Half of a fixed blade disc, working between two rotor rows near the outlet of a turbomolecular pump. The rotor is one piece, so the disc must come in from two sides.

- Rotor: hub 100 mm, tips 136 mm, blades at 20° to the disc's plane. It may move 0.35 mm along the axis and 0.3 mm sideways.
- Datum: the land on which the rim rests. The row below ends 1.5 mm under it; the row above starts 3.5 mm over it.
- Rim seat: land from 137.5 to 143.9 mm, pinched by an equal ring above, inside a lip of 144 mm bore.
- Blades lean against the rotor's. Little gas may leak back past the rim, the hub or the split.
- Process gas with halogen traces, up to 100 °C; the pump is baked at 120 °C.
- 12,000 halves a year, so minutes of machining each are too many.

At 12,000 a year this has to be a sheet part. It is 5052-H32, 0.4 mm thick, which takes the twist. The outline is cut flat with 0.6 mm slits, then a die turns all 28 blades to 20° at once. Nickel plating follows.

Each blade hangs on two necks, 1.6 mm wide and 0.8 mm long. Short necks leave little open area at the blade's ends. The blades rise above the rim and dip under it by less than 0.3 mm, so the half is under 3 mm high and slides through the 5 mm between the rotor rows. About 1 mm stays free on the tighter side, against 0.35 mm of rotor travel.

The outer rim is 143.5 mm across with a bore of 135 mm, so it covers the rotor's tips by 0.5 mm and blocks the gap outside them. The inner bore of 102 mm clears the hub by 1 mm. The split edge is drawn 0.1 mm back; the halves are pushed together until they butt.

The part in CadQuery (millimetres):

```python
"""Compression stator half. Z = 0 is the middle of the sheet, 0.2 mm above the land on which the rim rests; +Z points to the rotor row above."""

from math import cos, pi, tan
import cadquery as cq


class Stage:
    def __init__(self, hub, angle, vanes, neck):
        self.hub = hub
        self.angle = angle
        self.vanes = vanes
        self.neck = neck  # short necks let little gas back


BASE_D = 180
PLAY = 0.1
COMPRESSION = Stage(hub=100, angle=20, vanes=56, neck=0.8)
ROTOR_D = 136
BLADE_GAP = 1
STATOR_D = 143.5
SHEET = 0.4
SLIT = 0.6
NECK_W = 1.6
RIM_LAP = 0.5  # a stator's rim reaches in over the rotor's tips, so that no straight way leads back along the spacers


def vane_span(s):
    """Radii of a stator's bore, of its inner ring's rim, and of its outer ring's bore."""
    return s.hub / 2 + BLADE_GAP, s.hub / 2 + BLADE_GAP + 2, ROTOR_D / 2 - RIM_LAP


def vane_outline(s):
    _, inner, outer = vane_span(s)
    root, tip, pitch = inner + s.neck, outer - s.neck, 2 * pi / s.vanes
    return [(root, NECK_W / 2), *[(r, (NECK_W / 2 + SLIT) / cos(pitch) - r * tan(pitch)) for r in (root, tip)], (tip, NECK_W / 2)]


def vane_angles(s):
    return [360 / s.vanes * (i + 1) - 2 for i in range(s.vanes)]


def make_vane(s):
    """A stator blade, twisted up on its two necks, against the rotor's lean."""
    _, inner, outer = vane_span(s)
    vane = (
        cq.Workplane("XY")
        .transformed(rotate=(-s.angle, 0, 0))
        .polyline(vane_outline(s))
        .close()
        .extrude(SHEET / 2, both=True)
    )
    for root, end in (inner - 0.1, inner + s.neck), (outer + 0.1, outer - s.neck):
        neck = (
            cq.Workplane("YZ", origin=(root, 0, 0))
            .rect(NECK_W, SHEET)
            .transformed(offset=(0, 0, end - root), rotate=(0, 0, -s.angle))
            .rect(NECK_W, SHEET)
            .loft(ruled=True)
        )
        vane = vane.union(neck)
    return vane


s = COMPRESSION

(bore, inner, outer), vane = vane_span(s), make_vane(s)
vanes = [cq.Location((0, 0, 0), (0, 0, 1), a) for a in vane_angles(s) if a < 180]

outer_ring = cq.Workplane("XY").circle(STATOR_D / 2).circle(outer).extrude(SHEET / 2, both=True)
inner_ring = cq.Workplane("XY").circle(inner).circle(bore).extrude(SHEET / 2, both=True)
half = cq.Workplane("XY").box(BASE_D, BASE_D, SHEET, centered=(True, False, True)).translate((0, PLAY, 0))
slot = cq.Workplane("XY").box(outer - inner + 0.2, NECK_W, SHEET).translate(((inner + outer) / 2, 0, 0))

result = (
    outer_ring.union(inner_ring)
    .intersect(half)
    .cut(cq.Workplane("XY").pushPoints(vanes).eachpoint(lambda loc: slot.val().moved(loc)))
    .union(cq.Workplane("XY").pushPoints(vanes).eachpoint(lambda loc: vane.val().moved(loc)))
)
```
